This part closes the top of an outrunner motor's rotor and joins shaft, magnet ring and propeller hub. Warm air from the windings must leave through it, and rain must stay off the bearing beneath.

Datum: the hub's seat, z 0, on the shaft axis.
- Hub: four M3 screws on a 20 mm circle
- Shaft: 8.03 mm, with a 10 mm collar whose underside is at z −2
- Upper bearing: inner ring 11.5 mm outside, outer ring 19 mm, top faces at z −9
- Steel ring: 66.3 mm bore, 69.3 outside, top at z −7
- 28 magnets inside it, at most 6.06 mm wide, from radius 31.35 to 33.12, tops at z −9
- Fixed coil ends: up to z −6.5, between radii of 20 and 30 mm

It carries 3.8 N m and 118 N of lift at 5,495 rpm. The magnets run 0.35 mm from the stator. 2,000 a year.

A 0.35 mm gap leaves no room for run-out, so the shaft's bore and the ring's seat are turned in one chucking, from 6061 for low mass.

The seat is 66.39 mm, a 0.09 mm press in the steel ring. Below it a comb of 28 slots, 6.15 mm wide, spaces the magnets and takes their torque: 3.8 N m at 32 mm is 119 N, or about 4 N each. Lift goes through a 2 mm deep recess that bears under the shaft's collar, so the press fit needn't hold it.

Eighteen windows of 10.4 × 5.2 mm open the rim. Under a 1 mm top, six ribs push air out through them; the ribs end at z −5.5, 1 mm above the coils. The middle stays solid as a boss, 27 mm across, down to z −8.6. It covers the bearing with a 0.4 mm gap and flings water outward. Only its inner 11 mm touches the bearing's inner ring.

The part in build123d (millimetres):

```python
"""Rotor cap."""

import math
from build123d import *

LEAD_IN = 0.3
BEARING_BORE = 8
SPACER_D = 11
CAP_D = 71.55
CAP_LIP = 0.6
CAP_FOOT_D = 70.3
CAP_H = 7
SKIRT_D, SKIRT_BORE, SKIRT_H, CAP_PLATE = 66.39, 64.4, 2, 1
FAN_RIBS, FAN_RIB_WIDTH, FAN_RIB_H, FAN_CORNER, CAP_BOSS_R = 6, 1.6, 5.5, 3.2, 13.5
SLINGER_GAP = 0.4  # the boss covers the upper bearing and flings water off it
COMB_H, COMB_SLOT = 2.5, 6.15  # teeth on the skirt space the magnets and take their torque
WINDOWS, WINDOW_WIDTH, WINDOW_H, WINDOW_CORNER = 18, 10.4, 5.2, 1.6
POLES = 28
COLLAR_D = 10
COLLAR_H = 2
PROP_BOLT_R = 10  # propeller face: four M3 on PCD 20


def polar(radius, angle):
    return radius * math.cos(math.radians(angle)), radius * math.sin(math.radians(angle))


def outline(points, plane=Plane.XY, radius=0):
    """A flat face through the points, its corners rounded."""
    if sum(a[0] * b[1] - a[1] * b[0] for a, b in zip(points, [*points[1:], points[0]])) < 0:
        points = points[::-1]
    with BuildSketch(plane) as face:
        with BuildLine():
            Polyline(points, close=True)
        make_face()
        if radius:
            fillet(face.vertices(), radius)
    return face.sketch


PROP_BOLTS = [polar(PROP_BOLT_R, 45 + 90 * k) for k in range(4)]
CAP_DEPTH = CAP_H + SKIRT_H
COMB_END = CAP_DEPTH + COMB_H
CAP_OUTSIDE = [(CAP_D / 2 - 0.2, 0), (CAP_D / 2, -0.2), (CAP_D / 2, -CAP_LIP), (CAP_FOOT_D / 2, -CAP_H), (SKIRT_D / 2, -CAP_H), (SKIRT_D / 2, LEAD_IN - COMB_END), (SKIRT_D / 2 - LEAD_IN, -COMB_END)]
CAP_RECESS = [(SKIRT_BORE / 2, -COMB_END), (SKIRT_BORE / 2, -CAP_DEPTH)]
CAP_INSIDE = [(BEARING_BORE / 2, -CAP_DEPTH), (BEARING_BORE / 2, -COLLAR_H - LEAD_IN), (BEARING_BORE / 2 + LEAD_IN, -COLLAR_H), (COLLAR_D / 2 + 0.1, -COLLAR_H), (COLLAR_D / 2 + 0.1, 0)]
WINDOW_Z = -CAP_PLATE - WINDOW_H / 2
WINDOW_ANGLES = [(k + 0.5) * 360 / WINDOWS for k in range(WINDOWS)]
WINDOW_FLOOR = 31.4


def fan_pockets():
    """The rooms between the fan ribs under the cap."""
    with BuildSketch() as pockets:
        Circle(SKIRT_BORE / 2)
        Circle(CAP_BOSS_R, mode=Mode.SUBTRACT)
        with PolarLocations(0, FAN_RIBS):
            Rectangle(CAP_D, FAN_RIB_WIDTH, align=(Align.MIN, Align.CENTER), mode=Mode.SUBTRACT)
        fillet(pockets.vertices(), FAN_CORNER)
    return pockets.sketch


with BuildPart() as cap:
    revolve(outline(CAP_OUTSIDE + CAP_RECESS + CAP_INSIDE, Plane.XZ))
    for depth, boss in ((FAN_RIB_H, CAP_BOSS_R), (CAP_DEPTH - SLINGER_GAP, SPACER_D / 2)):
        with BuildSketch(Plane.XY.offset(-depth)):
            Circle(SKIRT_BORE / 2)
            Circle(boss, mode=Mode.SUBTRACT)
        extrude(amount=-CAP_DEPTH, mode=Mode.SUBTRACT)
    with BuildSketch(Plane.XY.offset(-CAP_DEPTH)):
        with PolarLocations(SKIRT_BORE / 2, POLES):
            Rectangle(4, COMB_SLOT)
    extrude(amount=-COMB_H, mode=Mode.SUBTRACT)
    extrude(Plane.XY.offset(-CAP_PLATE) * fan_pockets(), -CAP_DEPTH, mode=Mode.SUBTRACT)
    with BuildSketch(Plane.YZ.offset(WINDOW_FLOOR)):
        with Locations((0, WINDOW_Z)):
            RectangleRounded(WINDOW_WIDTH, WINDOW_H, WINDOW_CORNER)
    window = extrude(amount=6, mode=Mode.PRIVATE)
    with PolarLocations(0, WINDOWS, WINDOW_ANGLES[0]):
        add(window, mode=Mode.SUBTRACT)
    with Locations(*PROP_BOLTS):
        Hole(3 / 2, CAP_DEPTH)

result = cap.part
```
